Between a crawler's electronics box and the stainless tray under it, this part keeps out dust and splashes to IP54. The tray has a groove 3.2 mm wide and 1.4 mm deep, whose middle line is a rectangle of 84.2 × 137.2 mm with 3 mm corner radius. The box's flat steel frame comes down until it touches the tray, held by only four M3 screws, and is taken off now and then for service with the part staying in place. The yearly number is 150.

With only four small screws round a line of some 440 mm, the seal has to be soft, so it is closed-cell foam and not solid rubber. Self-adhesive sheet stays in the groove when the box is lifted.

The band is 2 mm thick and the groove 1.4 mm deep, which gives 30% squeeze once metal meets metal. It is 2.8 mm wide in a 3.2 mm groove. The 0.2 mm on each side lets it drop in easily and gives it some room to spread.

It is cut by laser as one closed ring, with no joint that could leak. At 150 a year that saves a cutting die. The corners follow the groove, 4.4 mm outside and 1.6 mm inside.

The part in build123d (millimetres):

```python
"""Box gasket."""

from build123d import *

BOX_W = 92
BOX_L = 145
BOX_GASKET_T = 2
BOX_GASKET_W = 2.8
GROOVE_INSET = 3.9
GROOVE_R = 3


def gasket_band(width):
    """A band on the line of the tray's groove."""
    with BuildSketch(mode=Mode.PRIVATE) as band:
        for grow, mode in ((width, Mode.ADD), (-width, Mode.SUBTRACT)):
            RectangleRounded(BOX_W - 2 * GROOVE_INSET + grow, BOX_L - 2 * GROOVE_INSET + grow, GROOVE_R + grow / 2, mode=mode)
    return band.sketch


band = gasket_band(BOX_GASKET_W)
with BuildPart() as gasket:
    extrude(band, amount=BOX_GASKET_T)

result = gasket.part
```
